Design the fixed foot of a SCARA robot arm, 500 a year, for indoor use. Datum: the shoulder's vertical axis at the pedestal's face, x forward, z up.

- Pedestal: four M16 bolts on a 200 mm square; four 8 mm dowels at x ±62, y ±111.
- Shoulder reducer, from above: its Ø200 flange rests at z = 299 on twelve M8 screws on a 186 mm circle, and its Ø170 case reaches 27 mm lower. The motor below it, Ø165 at most, ends at z = 54 and must come out downward. A grease outlet faces +y at z = 259.
- Cable housing, behind, at x = -121: joint face 142 wide, up to z = 289, its top corners bevelled from z = 271; four M8 screws at y ±10, z 45 and 254; two 8 mm dowels at y ±52, z 150; cable window 70 wide, z 72 to 222.

The arm sweeps above z = 302. Loads: 3,000 N m overturning, 1,200 N m about the axis.

The base must be stiff, and its weight costs nothing because it never moves, so I choose grey iron, sand cast round one core. The column tapers from Ø230 to Ø220 with 12 mm walls, which lets the pattern draw.

Its top closes to a ring 25 mm thick round the Ø170 seat, deep enough for M8 threads of 16 mm. The 1,200 N m puts 1,200 / (12 × 0.093) = 1.1 kN of slip on each screw.

The foot is 242 mm square. It stands on four corner pads, 5 mm proud, so only these are faced on its underside. A Ø170 opening in the floor lets the Ø165 motor out, with four M4 threads round it for a cover. An M20 hole through the column at z = 259 reaches the grease outlet. A block behind the column carries the housing's joint face and the cable window.

CAD program (build123d, mm):

```python
"""Base."""

import functools
import math
from collections import namedtuple
from build123d import *

STOCK = 2.5  # machining stock on castings
DRAFT = 1.1  # on the faces of castings
LEAD_IN = 0.5
PITCH = {3: 0.5, 4: 0.7, 5: 0.8, 6: 1, 8: 1.25, 10: 1.5, 12: 1.75}
CLEARANCE = {3: 3.4, 4: 4.5, 5: 5.5, 6: 6.6, 8: 9, 10: 11, 16: 18}
Pin = namedtuple("Pin", "d length nose")  # a dowel or diamond pin, and how far it stands out
FOOT_SIDE = 242
FOOT_CORNER = 15
FOOT_TOP = 28
FOOT_RELIEF = 5
FOOT_PAD = 52
FOOT_BOLTS = 200  # square for four M16 floor bolts
FOOT_DOWELS = (62, 111)
FOOT_SEAT = (19, 1.5)  # for a floor bolt's washer, open to the corner: radius, depth
FLOOR_OPENING = 170  # the shoulder motor comes out through it
FLOOR_COVER = (196, 184)  # diameter, circle of its screws
COLUMN_FOOT_R = 115
COLUMN_R = 110
BASE_TOP = 299
SADDLE_R = 120
SADDLE_EDGE = ((-80, 268), (78, 22))  # x and z of two points on its slanted edge
SADDLE_BLEND = 34
BASE_WALL = 12
BASE_FLOOR = 15
BASE_CEILING = 274
BOX_FRONT = -FOOT_SIDE / 2  # joint between base and rear box
BOX_WINDOW = (70, 72, 222)  # width, foot and head of the cable window
BOX_SCREWS = (10, 45, 254)  # y and both heights
BOX_DOWELS = (52, 150)
BOX_PIN = Pin(8, 24, 12)
HEAD_R = 90
BRIDGE_WEDGE = 9.5  # half angle of the cable housing's plan, which narrows to the rear
BOX_EDGE = 271
BOX_TOP = 289
BOX_BEVEL = 24
ACCESS_PLUG = (20, 10, 10)  # DIN 906, closes the hole to the grease outlet: thread, length, key
SHOULDER_FACE = 345  # reducer's output face
Reducer = namedtuple("Reducer", "case flange flange_at flange_high bolts bolt_count output output_bolts output_size output_count pilot adapter_bolts length ring")
SHOULDER_REDUCER = Reducer(170, 200, 27, 22, 186, 12, 140, 108, 10, 12, 120, 154, 73, 128)  # cycloidal, size 100
ADAPTER_HEIGHT = 26
UP, DOWN = (0, 0, 1), (0, 0, -1)


def sin(angle):
    return math.sin(math.radians(angle))


def cos(angle):
    return math.cos(math.radians(angle))


def tan(angle):
    return math.tan(math.radians(angle))


def polar(radius, angles, z=0, x=0):
    return [(x + radius * cos(a), radius * sin(a), z) for a in angles]


def spaced(count, first=0):
    return [first + k * 360 / count for k in range(count)]


def paired(xs, y, z=0):
    return [(x, side * y, z) for x in xs for side in (-1, 1)]


def grid(length, width, z=0, x=0):
    return paired((x - length / 2, x + length / 2), width / 2, z)


def rounded(corners, grow=0):
    """A polygon of anticlockwise (x, y) or (x, y, radius) corners, moved outward by grow."""
    points, pieces = [Vector(*c[:2]) for c in corners], []
    for k, corner in enumerate(corners):
        a, b = (points[k] - points[k - 1]).normalized(), (points[(k + 1) % len(points)] - points[k]).normalized()
        turn = math.degrees(math.atan2(a.cross(b).Z, a.dot(b)))
        outward = Vector(a.Y + b.Y, -a.X - b.X).normalized()
        tip = points[k] + outward * (grow / cos(turn / 2))
        radius = max(corner[2] + math.copysign(1, turn) * grow, 0.5) if len(corner) > 2 else 0
        run, bulge = radius * tan(abs(turn) / 2), radius * (1 / cos(turn / 2) - 1)
        pieces.append((tip - a * run, tip - outward * math.copysign(bulge, turn), tip + b * run, radius))
    edges = []
    for (start, middle, end, radius), following in zip(pieces, pieces[1:] + pieces[:1]):
        edges += [Edge.make_three_point_arc(start, middle, end)] if radius else []
        edges += [Edge.make_line(end, following[0])] if (following[0] - end).length > 1e-6 else []
    return Wire(edges)


def oblong(x0, x1, y0, y1, radius=0):
    return [(x, y, radius) if radius else (x, y) for x, y in ((x0, y0), (x1, y0), (x1, y1), (x0, y1))]


def prism(outline, z0, z1, plane=Plane.XY):
    wire = outline if isinstance(outline, Wire) else Wire(outline) if isinstance(outline[0], Edge) else rounded(outline)
    return Solid.extrude(plane.offset(z0) * Face(wire), plane.z_dir * (z1 - z0))


def stacked(*levels, plane=Plane.XY):
    """Straight flanks between outlines, given as (z, wire)."""
    return Solid.make_loft([plane.offset(z) * wire for z, wire in levels], ruled=True)


def drafted(corners, z0, z1, angle=1.0, plane=Plane.XY):
    """A pad that narrows from z0 to z1."""
    return stacked((z0, rounded(corners)), (z1, rounded(corners, -abs(z1 - z0) * tan(angle))), plane=plane)


def turned(corners, x=0, y=0):
    """A profile in radius and z, revolved about an upright axis."""
    return Pos(x, y) * Solid.revolve(Plane.XZ * Face(rounded(corners)), 360, Axis.Z)


def seat(d, mouth, floor, x=0, y=0, lead=LEAD_IN):
    """The room of a bore with a lead-in at its mouth."""
    way = math.copysign(1, floor - mouth)
    return turned([(0, mouth), (d / 2 + lead, mouth), (d / 2, mouth + way * lead), (d / 2, floor), (0, floor)], x, y)


def rail(plan, section):
    """A plan's outline in space: section(spot, inward) tells how far inward each spot moves, and to which z."""

    def point(edge, t):
        spot, way = edge.position_at(t), edge.tangent_at(t)
        inward = Vector(-way.Y, way.X)
        inset, z = section(spot, inward)
        return spot + inward * inset + Vector(0, 0, z)

    edges = []
    for edge in plan:
        count, step = 30 if edge.length > 400 else 12 if edge.length > 40 else 4, 1e-4
        ways = [(point(edge, t + step) - point(edge, t)) / (step * count) for t in (0, 1 - step)]
        points = [point(edge, k / count) for k in range(count + 1)]
        edges.append(Edge.make_spline(points, ways, parameters=list(range(count + 1)), scale=False))
    return Wire(edges)


def level(plan, height, inset=0.0):
    """A rail whose height and inset are numbers, or functions of x."""
    return rail(plan, lambda spot, _: [v(spot.X) if callable(v) else v for v in (inset, height)])


def sheath(*bands, lid=None):
    """A solid lofted through bands of rails; neighbouring bands share a rail. lid closes a last rail that isn't flat."""
    faces = [face for band in bands for face in Shell.make_loft(band, ruled=len(band) == 2).faces()]
    return Solid(Shell([Face(bands[0][0]), *faces, *(lid or [Face(bands[-1][-1])])])).fix()


def wedge_side(radius, angle, x):
    return radius / cos(angle) - abs(x) * tan(angle)


def facing(point, way):
    """The place whose z axis points along way."""
    return Plane(origin=point, z_dir=way).location


class Holes(namedtuple("Holes", "at way d depth thread through pitch sink", defaults=(False, False, None, 0))):
    """Like holes, from the points at along way. depth is that of the thread or of the full diameter; sink is a countersink's diameter."""

    @property
    def step(self):
        return self.pitch or PITCH[self.d]

    @property
    def drill(self):
        return round(self.d - self.step + 0.01, 1) if self.thread else self.d

    @property
    def drilled(self):
        return self.depth + (2 * self.step if self.thread and not self.through else 0)

    def rooms(self):
        r, core = self.d / 2, self.drill / 2
        mouth = [(self.sink / 2, -0.01), (self.sink / 2, 0), (r, self.sink / 2 - r)] if self.sink else [(r, -0.01)]
        pilot = [(core, self.depth), (core, self.drilled)] if self.drilled > self.depth else []
        tip = self.depth if self.through else self.drilled + core / tan(59)
        room = turned([(0, -0.01), *mouth, (r, self.depth), *pilot, (0, tip)])
        return [facing(point, self.way) * room for point in self.at]


def tapped(at, way, size, depth, **more):
    return Holes(at, way, size, depth, thread=True, **more)


def cleared(at, way, size, depth, **more):
    return Holes(at, way, CLEARANCE[size], depth, through=True, **more)


def rooms(*groups):
    return [room for group in groups for room in group.rooms()]


SHOULDER_CASE_ANGLES = spaced(SHOULDER_REDUCER.bolt_count, 15)
BOX_HALF = wedge_side(HEAD_R, BRIDGE_WEDGE, BOX_FRONT)
BOX_SCREW_AT = [(BOX_FRONT, side * BOX_SCREWS[0], z) for z in BOX_SCREWS[1:] for side in (-1, 1)]
BOX_DOWEL_AT = paired([BOX_FRONT], *BOX_DOWELS)
FLOOR_HOLES = cleared(grid(FOOT_BOLTS, FOOT_BOLTS), UP, 16, FOOT_TOP)
FOOT_DOWEL_HOLES = Holes(grid(2 * FOOT_DOWELS[0], 2 * FOOT_DOWELS[1], FOOT_RELIEF), UP, 8, FOOT_TOP - FOOT_RELIEF, through=True)
BASE_CASE_HOLES = tapped(polar(SHOULDER_REDUCER.bolts / 2, SHOULDER_CASE_ANGLES, BASE_TOP), DOWN, 8, 16)
BASE_BOX_HOLES = tapped(BOX_SCREW_AT, (1, 0, 0), 8, 14.5)
BASE_DOWEL_HOLES = Holes(BOX_DOWEL_AT, (1, 0, 0), BOX_PIN.d, BOX_PIN.length - BOX_PIN.nose)
BASE_COVER_HOLES = tapped(polar(FLOOR_COVER[1] / 2, spaced(4), FOOT_RELIEF), UP, 4, BASE_FLOOR - FOOT_RELIEF, through=True)
SHOULDER_OUTLET_Z = SHOULDER_FACE - SHOULDER_REDUCER.length - ADAPTER_HEIGHT / 2
BASE_ACCESS_HOLE = tapped([(0, COLUMN_R + 1, SHOULDER_OUTLET_Z)], (0, -1, 0), ACCESS_PLUG[0], BASE_WALL + 3, through=True, pitch=1.5)  # a drain hose reaches the grease outlet through it


def column_radius(z):
    return COLUMN_FOOT_R + (COLUMN_R - COLUMN_FOOT_R) * (z - FOOT_TOP) / (BASE_TOP - FOOT_TOP)


def base_neck(rear, draft=0.0):
    """The block that joins the column to the rear box."""

    def plan(z, side):
        flank = [(rear - (BOX_TOP - z) * tan(draft), -side), (BOX_FRONT, -side), (-96, -side - 4, 14), (-74, -side - 18), (-50, -side)]
        return z, rounded(flank + [(c[0], -c[1], *c[2:]) for c in flank[::-1]])

    lean = (BOX_EDGE - FOOT_RELIEF) * tan(DRAFT) / 2
    return stacked(plan(FOOT_RELIEF, BOX_HALF + lean), plan(BOX_EDGE, BOX_HALF - lean), plan(BOX_TOP, BOX_HALF - BOX_BEVEL))


@functools.cache
def base_skin():
    half, top = FOOT_SIDE / 2, BASE_TOP + STOCK
    (x0, z0), (x1, z1) = SADDLE_EDGE
    edge = lambda x: z0 + (z1 - z0) * (x - x0) / (x1 - x0)
    ring = [Edge.make_three_point_arc((0, s * SADDLE_R), (-s * SADDLE_R, 0), (0, -s * SADDLE_R)) for s in (1, -1)]
    lean = lambda z: (z - FOOT_TOP) * tan(DRAFT)
    rails = [level(ring, -60, lean(-60)), level(ring, edge, lambda x: lean(edge(x))), level(ring, lambda x: edge(x) + SADDLE_BLEND, lambda x: 7 + lean(edge(x) + SADDLE_BLEND)), level(ring, 400, 30)]
    saddle = sheath(rails[:2], rails[1:3], rails[2:]) & turned([(0, FOOT_TOP - 2), (130, FOOT_TOP - 2), (130, BOX_EDGE - 10), (100, BOX_TOP), (0, BOX_TOP)])
    with BuildPart() as skin:
        add(drafted(oblong(-half, half, -half, half, FOOT_CORNER), FOOT_RELIEF, FOOT_TOP, DRAFT))
        pad = drafted([(half - FOOT_PAD, half - FOOT_PAD, 6), (half, half - FOOT_PAD), (half, half, FOOT_CORNER), (half - FOOT_PAD, half)], FOOT_RELIEF, -STOCK, DRAFT)
        washer = drafted(oblong(FOOT_BOLTS / 2 - FOOT_SEAT[0], FOOT_SIDE, FOOT_BOLTS / 2 - FOOT_SEAT[0], FOOT_SIDE, FOOT_SEAT[0]), FOOT_TOP - FOOT_SEAT[1], FOOT_TOP + 1, -20)
        with PolarLocations(0, 4):
            add(pad)
            add(washer, mode=Mode.SUBTRACT)
        add(turned([(0, FOOT_TOP - 1), (COLUMN_FOOT_R + 4.5, FOOT_TOP - 1), (COLUMN_FOOT_R + 4.5, FOOT_TOP), (COLUMN_FOOT_R, FOOT_TOP, 4.4), (column_radius(top), top), (0, top)]))
        add(saddle)
        add(base_neck(BOX_FRONT - STOCK))
    return skin.part


def base_room():
    bore, low, high = SHOULDER_REDUCER.case / 2 - STOCK, COLUMN_FOOT_R - BASE_WALL, COLUMN_R - BASE_WALL
    width, foot, head = BOX_WINDOW
    with BuildPart() as room:
        add(turned([(0, FOOT_RELIEF), (FLOOR_OPENING / 2, FOOT_RELIEF), (FLOOR_OPENING / 2, BASE_FLOOR), (low, BASE_FLOOR, 6), (high, BASE_CEILING, 6), (bore, BASE_CEILING), (bore, BASE_TOP + STOCK), (0, BASE_TOP + STOCK)]))
        add(prism(oblong(-width / 2, width / 2, foot, head, 12), BOX_FRONT - 10, -80, Plane.YZ))
    return room.part


with BuildPart() as base:
    add(base_skin())
    add(base_room(), mode=Mode.SUBTRACT)
    add(prism(oblong(BOX_FRONT, FOOT_SIDE, -FOOT_SIDE, FOOT_SIDE), 0, BASE_TOP), mode=Mode.INTERSECT)
    add(seat(SHOULDER_REDUCER.case, BASE_TOP, BASE_CEILING - 1), mode=Mode.SUBTRACT)
    add(rooms(FLOOR_HOLES, FOOT_DOWEL_HOLES, BASE_CASE_HOLES, BASE_BOX_HOLES, BASE_DOWEL_HOLES, BASE_COVER_HOLES, BASE_ACCESS_HOLE), mode=Mode.SUBTRACT)

result = base.part
```
